This is one of two crossing blades in one-handed pruning snips; 200,000 a year. Datum: pivot axis, x to the tip at 70 mm, z = 0 between the blades.

- **Bolt:** 7.3 mm shoulder, flats 5.0 mm apart and parallel to y when locked. It stands still; this blade turns on it and must stop against it 32° open.
- **Other blade:** lies below z = 0, pressed on with 40 N. Its stop lug, radius 3 mm about (-28.7, 2.6) when locked, must meet ours 2° further shut.
- **Spring:** 2 mm wire, upright at (-29.8, -14.9), pushes toward -y with 16 N. It slides in from 125°.
- **Handle:** non-bonding plastic, centred on z = 0, x -20 to -130, y -8.3 to -23.3, and to -29.8 at x = -31. Keep clear of a 2 mm hole at (-123, -9.8).

The hand presses with 200 N at x = -80. It cuts green stems in damp and sap. Shut, the pair's front 60 mm passes a 25 x 8 mm gap.

A long edge, a stop and a handle core can all come from one stamping, so I use 2.5 mm C45 strip. It is hardened, chrome plated, then ground to 2.4 mm on the inner face.

That face is bowed 0.06 mm lengthwise, so the 40 N closes the blades where the edges cross. The outer bevel is about 7 mm wide and ends in a honed 30° edge.

The pivot hole is 7.5 mm with a waist. It meets the bolt's flats at 32° open but leaves 8° free past the locked position, so the lug takes the squeeze first.

A 1.15 mm joggle brings the tang into the handle's middle plane. The spring's wire sits in a 3 mm notch. Below it the 9.5 mm tang would keep only 4.3 mm of steel, so a hump carries the load round: about 8 mm remains, at some 400 MPa under 200 N.

Two 3 mm holes key the plastic, and the tang's end steps down to clear the hole at the tail.

The part in OpenSCAD (millimetres):

```openscad
// Front blade.

$fn = 96;
STEPS = 24; // facets of each arc in a point list

function polar(length, angle) = length * [cos(angle), sin(angle)];

// End of an arc that leaves start at the angle way; a negative radius and angle turn clockwise
function arc_end(start, way, radius, angle) =
    start + polar(radius, way + 90) - polar(radius, way + angle + 90);

// Points along such an arc, both ends included
function arc(start, way, radius, angle) =
    [for (i = [0:STEPS]) arc_end(start, way, radius, angle * i / STEPS)];

OPEN = 32; // until the waist of the front blade's hole meets the bolt's flats; their play in the rear blade adds 2
SPRING_D = 2;
COIL_X = -72;
COIL_R = 5.7;
LEG_SPLAY = 5;
BOW_R = 165;
BOW_ANGLE = 12;
KINK_R = 3;
KINK_ANGLE = 65;
KINK_LENGTH = 7;
HOOK_R = 3;
bow_end = arc_end([COIL_X, 0] + polar(COIL_R, -90 - LEG_SPLAY), -LEG_SPLAY, BOW_R, BOW_ANGLE);
kink_end = arc_end(bow_end, BOW_ANGLE - LEG_SPLAY, -KINK_R, -KINK_ANGLE);
HOOK = kink_end + polar(KINK_LENGTH + HOOK_R, BOW_ANGLE - LEG_SPLAY - KINK_ANGLE);
STRIP = 2.5;
FACE_STOCK = 0.1;
FACE_BOW = 0.06; // depth of the bow, which runs from RIDE_X to the tip
RIDE_X = -18;
TIP_X = 70;
TIP_W = 1.2;
EDGE_ANGLE = 6.5;
HEEL = 11.5;
EDGE_START = [0, -TIP_W / 2 - TIP_X * tan(EDGE_ANGLE)];
BEVELS = [[HEEL, 0.25, 15.5], [HEEL + 1.5, 0, 30]]; // the wide bevel and the honed edge: start, land, angle
JOGGLE_WAY = -133; // brings the shank into the middle plane
JOGGLE_AT = 12;
JOGGLE_ANGLE = 8;
JOGGLE_R = 6;
JOGGLE_DROP = STRIP / 2 - FACE_STOCK;
JOGGLE_RUN = JOGGLE_DROP / tan(JOGGLE_ANGLE);
JOGGLE_SETBACK = (JOGGLE_R + STRIP / 2) * tan(JOGGLE_ANGLE / 2);
PIVOT_HOLE = 7.5;
KEY_WIDTH = 5.2;
KEY_R = 0.3;
PIVOT_PLAY = 0.2;
SHUT_RELIEF = 8; // degrees that the front blade's hole leaves free past the locked position, so that the lugs take the squeeze
NOTCH_R = 1.5; // the hook's seat in the tang
NOTCH_WAY = 125;
TANG_Y = -15.5;
TANG_W = 9.5;
TANG_TAPER = -112;
TANG_END = -125;
TANG_HOLE = 3; // the plastic keys through them
TANG_HOLES = [[-65, TANG_Y], [-95, TANG_Y]];
NOTCH = HOOK + [0, NOTCH_R - SPRING_D / 2];

// Corners: x, y, radius
SPINE = [[TIP_X, -TIP_W / 2, 0.5], [TIP_X, TIP_W / 2, 0.5], [63.5, 3.7, 25], [10, 10.2, 180], [-5.2, 10.2, 5], [-21, -4.3, 6]];
FRONT_LUG = [[-25.8, -0.8, 1.5], [-31.2, -2.2, 1.5]];
NOTCH_CORNERS = [[7.7, -NOTCH_R, 1.5], [-NOTCH_R, -NOTCH_R, 1.45], [-NOTCH_R, NOTCH_R, 1.45], [5.6, NOTCH_R, 2]]; // along and across NOTCH_WAY
FRONT_TANG_END = [[-118, -9, 1.5], [-121, -13, 1.5], [TANG_END, -13, 1.5], [TANG_END, -18.5, 2]]; // clears the 2 mm hole in the handle's tail
TANG_HUMP = [[-41, TANG_Y - TANG_W / 2, 12], [-31, -29.5, 3], [-22, -20.2, 5], [-20, -17.2, 3]]; // carries the hand's force round the notch
SHANK = [[-11.5, -15, 40], [0, EDGE_START.y, 3]];
FLATS = KEY_WIDTH - PIVOT_PLAY;

function xy(corner) = [corner[0], corner[1]];

// Closed line through corners [x, y, radius]
function outline(corners) = [
    for (i = [0:len(corners) - 1])
        let (
            n = len(corners),
            corner = xy(corners[i]),
            radius = corners[i][2],
            before = corner - xy(corners[(i + n - 1) % n]),
            after = xy(corners[(i + 1) % n]) - corner,
            way = atan2(before.y, before.x),
            turn = atan2(cross(before, after), before * after),
            start = corner - polar(radius * tan(abs(turn) / 2), way)
        )
        each (radius > 0 ? arc(start, way, sign(turn) * radius, turn) : [corner])
];

function blade_corners(lug, tang_end) =
    let (
        notch = [
            for (c = NOTCH_CORNERS)
                let (p = NOTCH + polar(c[0], NOTCH_WAY) + polar(c[1], NOTCH_WAY + 90))
                [p.x, p.y, c[2]]
        ],
        tang = concat(
            [[TANG_TAPER, TANG_Y + TANG_W / 2, 20]],
            tang_end,
            [[TANG_TAPER, TANG_Y - TANG_W / 2, 20]]
        )
    )
    concat(SPINE, lug, notch, tang, TANG_HUMP, SHANK);

// Room for the bolt's shoulder and its flats, at each of these angles
module pivot_hole(width, turns) {
    offset(r = KEY_R) offset(delta = -KEY_R) // outer corners
        offset(r = -KEY_R) offset(delta = KEY_R) // waist
            intersection() {
                circle(d = PIVOT_HOLE);
                union()
                    for (turn = turns)
                        rotate(turn)
                            square([width, 2 * PIVOT_HOLE], center = true);
            }
}

// What is ground off the inner face, from the joggle to the tip
module face_stock() {
    half_run = (TIP_X - RIDE_X) / 2;
    way = 2 * atan(FACE_BOW / half_run);
    difference() {
        rotate([90, 0, 0])
            linear_extrude(height = -2 * RIDE_X, center = true)
                polygon(concat(
                    arc([RIDE_X, 0], way, -half_run / sin(way), -2 * way),
                    [[TIP_X + STRIP, -STRIP], [RIDE_X, -STRIP]]
                ));
        // Beyond the joggle
        rotate([0, 0, JOGGLE_WAY])
            translate([JOGGLE_AT, -2 * TIP_X, -2 * TIP_X])
                cube([TIP_X, 4 * TIP_X, 4 * TIP_X]);
    }
}

// The strip seen along its joggle
module strip() {
    top = JOGGLE_AT + JOGGLE_SETBACK;
    lean = STRIP / 2 * tan(JOGGLE_ANGLE / 2);
    rotate([0, 0, JOGGLE_WAY])
        rotate([90, 0, 0])
            linear_extrude(height = -2 * TANG_END, center = true)
                polygon(outline([
                    [-TIP_X, JOGGLE_DROP + STRIP / 2, 0],
                    [top + lean, JOGGLE_DROP + STRIP / 2, JOGGLE_R + STRIP],
                    [top + JOGGLE_RUN + lean, STRIP / 2, JOGGLE_R],
                    [-TANG_END, STRIP / 2, 0],
                    [-TANG_END, -STRIP / 2, 0],
                    [top + JOGGLE_RUN - lean, -STRIP / 2, JOGGLE_R + STRIP],
                    [top - lean, JOGGLE_DROP - STRIP / 2, JOGGLE_R],
                    [-TIP_X, JOGGLE_DROP - STRIP / 2, 0]
                ]));
}

module blank() {
    linear_extrude(height = 4 * STRIP, center = true)
        difference() {
            polygon(outline(blade_corners(FRONT_LUG, FRONT_TANG_END)));
            for (hole = TANG_HOLES)
                translate(hole)
                    circle(d = TANG_HOLE);
            pivot_hole(FLATS, [-OPEN, SHUT_RELIEF]);
        }
}

module bevel(start, land, angle) {
    translate([EDGE_START.x, EDGE_START.y, 0])
        rotate([0, 0, EDGE_ANGLE])
            translate([start, 0, land])
                rotate([angle, 0, 0])
                    translate([0, -4 * STRIP, 0])
                        cube([TIP_X, 8 * STRIP, STRIP]);
}

difference() {
    intersection() {
        blank();
        strip();
    }

    // Inner face and bevels
    face_stock();
    for (b = BEVELS)
        bevel(b[0], b[1], b[2]);
}
```
